Design the bracket that carries one end of the lid's hinge on a floor scrubber. There are two per machine, 3,000 a year.

Take the hinge axis as datum. The bracket lies flat against the inner side of an upright box tube, which is 30 mm deep fore and aft, from 4 to 34 mm behind the axis, and ends 57 mm below it. Two M6 bolts pass through the tube 19 mm behind the axis, 72 and 98 mm below it. The lid turns on a 10 mm shoulder screw in a plastic sleeve, outside 12 mm, 6 mm long under its collar. A plastic cap is held by an M5 screw 28 mm below the axis.

The lid's height must adjust by 4 mm up and down to suit its seal. A gas spring loads the worse bracket with about 250 N, nearly upright.

Everything here lies in one plane, so a flat plate does it: S235, laser cut, tumbled and powder coated, with no bend. It is 6 mm thick, which matches the sleeve's length and gives the M5 cap screw nearly seven turns of thread.

The two bolt holes are upright slots, 6.6 mm wide with 8 mm between their end centres, so the lid moves 4 mm each way. The plate is 26 mm wide at its foot and leaves at least 9.7 mm of steel beside each slot. From the foot its front edge leans forward to the axis, where 9 mm remain beside the 12 mm bore.

At 250 N the sleeve's seat sees 250 / (12 × 6) = 3.5 MPa, so strength decides nothing. The seat is reamed after coating, because a laser-cut bore is too rough for a press fit and powder in it would squeeze the sleeve onto its screw.

The model, in FreeCAD:

```python
"""Hinge lug. Bolted to its post; the slots set the lid 4 mm up or down on its seal.
Drawn flat, x forward and y up, with the hinge axis at x = -346, y = 1042."""

import FreeCAD as App
import Part
from FreeCAD import Vector

HINGE_X = -346
HINGE_Z = 1042
TUBE = (40, 30, 4, 8)
POST_X = -365
LUG_BOLTS = [(POST_X, z) for z in (944, 970)]
POST_FRONT = POST_X + TUBE[1] / 2
POST_BACK = POST_X - TUBE[1] / 2
PLATE_T = 6

CAP_SCREW_DROP = 28


def flat(points, t, r=3, bores=()):
    """A flat plate of that outline, with bores of (x, y, diameter)."""
    corners = [Vector(x, y, 0) for x, y in points]
    plate = Part.Face(Part.makePolygon(corners + corners[:1])).extrude(Vector(0, 0, t))
    if r:
        plate = plate.makeFillet(r, [e for e in plate.Edges if e.BoundBox.ZLength > t / 2])
    for x, y, d in bores:
        plate = plate.cut(Part.makeCylinder(d / 2, t, Vector(x, y, 0)))
    return plate


def upright_slot(x, y, travel, d, t):
    """A slot along y, centred on x, y, with travel between the centres of its ends."""
    r = d / 2
    low, high = y - travel / 2, y + travel / 2
    wire = Part.Wire([
        Part.LineSegment(Vector(x + r, low, 0), Vector(x + r, high, 0)).toShape(),
        Part.Arc(Vector(x + r, high, 0), Vector(x, high + r, 0), Vector(x - r, high, 0)).toShape(),
        Part.LineSegment(Vector(x - r, high, 0), Vector(x - r, low, 0)).toShape(),
        Part.Arc(Vector(x - r, low, 0), Vector(x, low - r, 0), Vector(x + r, low, 0)).toShape(),
    ])
    return Part.Face(wire).extrude(Vector(0, 0, t))


HINGE_LUG_TAPS = [(HINGE_X, HINGE_Z - CAP_SCREW_DROP, 5)]

plate = flat([(POST_BACK + 2, 928), (POST_FRONT - 2, 928), (HINGE_X + 15, 1000), (HINGE_X + 15, HINGE_Z + 15), (HINGE_X - 15, HINGE_Z + 15), (POST_BACK + 2, 1000)], PLATE_T, 8, [(HINGE_X, HINGE_Z, 12), *HINGE_LUG_TAPS])
lug = plate.cut([upright_slot(x, y, 8, 6.6, PLATE_T) for x, y in LUG_BOLTS])

result = lug
Part.show(result)
```
